One side of a small tracked robot's frame carries the running gear outside and the motor inside; 200 are needed a year, for dry indoor use. From the front road axle, in mm rearward and up, M6 axles sit at (0, 0), (88, 0) and (182, 0), an idler adjusts from (-31, 34.5) to (-25.5, 34.5), a top roller from (106, 48.5) to (106, 67.5), and the gearmotor (7 mm boss, M3 screws on a 17 mm circle) centres on (209, 38.5). Cross plates take M3 screws at (-3.5, 53), (-11.8, 43), (21, 58.5), (48, 58.5), (5, 21.5), (24, 21.5), (240.5, 35.7) and (237.8, 48.4); a deck rests at height 99 from 74 to 219, screwed down at 84 and 205, 12 mm inboard of the outer face. The track pulls an axle with up to 40 N, 26 mm outboard.

All the axles have to stay parallel while the track pulls each with up to 40 x 0.026 = 1.04 N m, so one flat plate holds them all. It is 2 mm aluminium 5052-H32, laser-cut in one setting and then folded once.

- Idler and roller run in 6.4 mm slots, with 5.5 and 19 mm of travel. Clamping their bolts anywhere along these sets the track's tension.
- Rounded bosses of 7.5 mm radius leave 4.3 mm of metal round the front and middle axle holes and the idler slot, where the outline would otherwise run close.
- The motor's boss centres in a 7.2 mm hole. Four screw holes let the motor be fitted in any quarter turn.
- The top edge folds inward under the deck. The flange is 8 mm wide, but 17 mm at its two ends, where 4.2 mm holes take clinch nuts for the deck screws.
- Three windows take out metal away from the axles.

The part in FreeCAD (millimetres):

```python
"""Right side plate. x runs rearward, y up and z inward from the outer face; the front road axle is at (-89, 23.5). Names and comments call x and y by the robot's own axes, y and z."""

import math
import FreeCAD as App
import Part
from FreeCAD import Vector

M3_HOLE = 3.4
M6_HOLE = 6.4
CLINCH_HOLE = 4.2
SIDE_T = 2
SHEET_T = 1.5
KNUCKLE_R = 1.9
CLEAT_H = 2.6
WHEEL_D = 38
ROAD_Y, ROAD_Z = (93, -1, -89), WHEEL_D / 2 + KNUCKLE_R + CLEAT_H  # rear, middle, front; the rear axle stands well back, to keep the robot from tipping backward on a slope
IDLER, SPROCKET, ROLLER = (-117.4, 58), (120, 62), (17, 81)  # idler and roller stand where they pull a new track taut
MOTOR_BOLT_R = 8.5
MOTOR_BOSS_D = 7
INNER_X, DECK_Z, DECK_Y = 68, 124, (-15, 130)
OUTER_X, FLANGE_Z = INNER_X + SIDE_T, DECK_Z - SHEET_T
SIDE_OUTLINE = [(-9, 111, 3), (-36, 91, 5), (-89.5, 90.5, 3), (-113, 62.5, 0), (-121, 53, 0), (-94.8, 19, 0), (-83, 21, 0), (-60, 29, 10),
                (-26, 29, 10), (-7, 23, 0), (5, 23, 0), (24, 29, 10), (57, 29, 10), (86, 21, 3), (96, 14, 8), (161, 50, 4), (154, 83.5, 3),
                (99, 99, 3.5), (99, 107.5, 3.5), (DECK_Y[1], 108.5, 4)]  # y, z, corner radius
SIDE_WINDOWS = [[(-52, 71, 3), (-46, 55, 4), (14, 55, 3), (7, 71, 4)], [(24, 71, 3), (29, 55, 4), (74, 55, 3), (68, 71, 4)],
                [(-19, 96, 1.5), (4, 97, 3), (27, 109, 1.5), (-1, 109.5, 3)]]
IDLER_BOSS_R, ROAD_BOSS_R = 7.5, 7.5
IDLER_SLOT_Y, ROLLER_SLOT_Z = (-120, -114.5), (72, 91)  # together they move the track's path by 15, more than one link; 8 of it is left for wear
SPARE_HOLES = [(22, 44), (125, 113.5)]
FLANGE_W, EAR_W, EAR_L = 8, 17, 21
DECK_SCREW_X = 58
DECK_SCREW_Y = (-5, 116)
TAB_SCREW_H = 7
NOSE_AT = (-102, 76)
NOSE_SLOPE = 50
NOSE_SCREWS = (-6.5, 6.5)
BONNET_AT = (-51, 89)
BONNET_SCREWS = (-10, 17)
BELLY_AT = (-59, 38)
BELLY_SCREWS = (-25, -6)
TAIL_AT = (157, 67)
TAIL_SLOPE = 102
TAIL_SCREWS = (-6.5, 6.5)
CROSS_PLATES = {"nose": (NOSE_AT, 180 + NOSE_SLOPE, NOSE_SCREWS), "bonnet": (BONNET_AT, 180, BONNET_SCREWS),
                "belly": (BELLY_AT, 0, BELLY_SCREWS), "tail": (TAIL_AT, TAIL_SLOPE, TAIL_SCREWS)}


def outline(corners):
    """A face through corners (x, y, radius)."""
    points = [Vector(x, y, 0) for x, y, _ in corners]
    bends = []
    for i, (_, _, radius) in enumerate(corners):
        corner = points[i]
        if not radius:
            bends.append((corner,))
            continue
        back = (points[i - 1] - corner).normalize()
        ahead = (points[(i + 1) % len(points)] - corner).normalize()
        half = back.getAngle(ahead) / 2
        run = radius / math.tan(half)
        middle = corner + (back + ahead).normalize() * (radius / math.sin(half) - radius)
        bends.append((corner + back * run, middle, corner + ahead * run))
    edges = []
    for i, bend in enumerate(bends):
        edges.append(Part.LineSegment(bends[i - 1][-1], bend[0]).toShape())
        if len(bend) == 3:
            edges.append(Part.Arc(*bend).toShape())
    return Part.Face(Part.Wire(edges))


def holes(places, d):
    return [Part.makeCylinder(d / 2, SIDE_T, Vector(x, y, 0)) for x, y in places]


def slot(a, b, width):
    """A round-ended slot from end a to end b."""
    a, b = Vector(*a, 0), Vector(*b, 0)
    run = (b - a).normalize() * (width / 2)
    side = Vector(-run.y, run.x, 0)
    a_left, a_right = a + run + side, a + run - side
    b_left, b_right = b - run + side, b - run - side
    wire = Part.Wire([Part.Arc(a_left, a, a_right).toShape(), Part.LineSegment(a_right, b_right).toShape(),
                      Part.Arc(b_right, b, b_left).toShape(), Part.LineSegment(b_left, a_left).toShape()])
    return Part.Face(wire).extrude(Vector(0, 0, SIDE_T))


def flange(t, edge, bores=()):
    """A right-angle bend along x and its leg. The leg's outside is y = 0, the plate's outside z = 0; edge lists the leg's free corners (x, z, radius) from low x to high."""
    x0, x1 = edge[0][0], edge[-1][0]
    section = Part.Face(Part.makePolygon([Vector(x0, 2 * t, 0), Vector(x1, 2 * t, 0), Vector(x1, 2 * t, t),
                                          Vector(x0, 2 * t, t), Vector(x0, 2 * t, 0)]))
    bend = section.revolve(Vector(0, 2 * t, 2 * t), Vector(-1, 0, 0), 90)
    face = outline([(x0, 2 * t, 0), *edge, (x1, 2 * t, 0)])
    face.rotate(Vector(0, 0, 0), Vector(1, 0, 0), 90)
    leg = face.extrude(Vector(0, t, 0))
    for x, z, d in bores:
        leg = leg.cut(Part.makeCylinder(d / 2, t, Vector(x, 0, z), Vector(0, 1, 0)))
    return bend.fuse(leg).removeSplitter()


def cross_place(name):
    (y, z), turn, _ = CROSS_PLATES[name]
    return App.Placement(Vector(0, y, z), App.Rotation(Vector(1, 0, 0), turn))


def tab_screws(name):
    return [cross_place(name).multVec(Vector(0, y, TAB_SCREW_H)) for y in CROSS_PLATES[name][2]]


front, rear = DECK_Y
bend_z = FLANGE_Z - 2 * SIDE_T
up = Vector(0, 0, SIDE_T)
plate = outline([(front, bend_z, 0), *SIDE_OUTLINE, (rear, bend_z, 0)]).extrude(up)
bosses = [slot((IDLER_SLOT_Y[0] - IDLER_BOSS_R, IDLER[1]), (IDLER_SLOT_Y[1] + IDLER_BOSS_R, IDLER[1]), 2 * IDLER_BOSS_R)]
bosses += holes([(y, ROAD_Z) for y in ROAD_Y[1:]], 2 * ROAD_BOSS_R)
plate = plate.fuse(bosses).removeSplitter()

cuts = [outline(window).extrude(up) for window in SIDE_WINDOWS]
cuts += holes([(y, ROAD_Z) for y in ROAD_Y], M6_HOLE)
cuts.append(slot((IDLER_SLOT_Y[0] - M6_HOLE / 2, IDLER[1]), (IDLER_SLOT_Y[1] + M6_HOLE / 2, IDLER[1]), M6_HOLE))  # both slots set the track's tension
cuts.append(slot((ROLLER[0], ROLLER_SLOT_Z[0] - M6_HOLE / 2), (ROLLER[0], ROLLER_SLOT_Z[1] + M6_HOLE / 2), M6_HOLE))
cuts += holes([(p.y, p.z) for name in CROSS_PLATES for p in tab_screws(name)] + SPARE_HOLES, M3_HOLE)
y, z = SPROCKET
cuts += holes([SPROCKET], MOTOR_BOSS_D + 0.2)
cuts += holes([(y + MOTOR_BOLT_R, z), (y, z + MOTOR_BOLT_R), (y - MOTOR_BOLT_R, z), (y, z - MOTOR_BOLT_R)], M3_HOLE)
plate = plate.cut(cuts)

edge = [(-rear, EAR_W, 2), (EAR_L - rear, EAR_W, 2), (EAR_L - rear, FLANGE_W, 1), (-front - EAR_L, FLANGE_W, 1), (-front - EAR_L, EAR_W, 2), (-front, EAR_W, 2)]
top = flange(SIDE_T, edge, [(-y, OUTER_X - DECK_SCREW_X, CLINCH_HOLE) for y in DECK_SCREW_Y])
top.rotate(Vector(0, 0, 0), Vector(0, 0, 1), 180)
top.translate(Vector(0, FLANGE_Z, 0))

result = plate.fuse(top).removeSplitter()
Part.show(result)
```
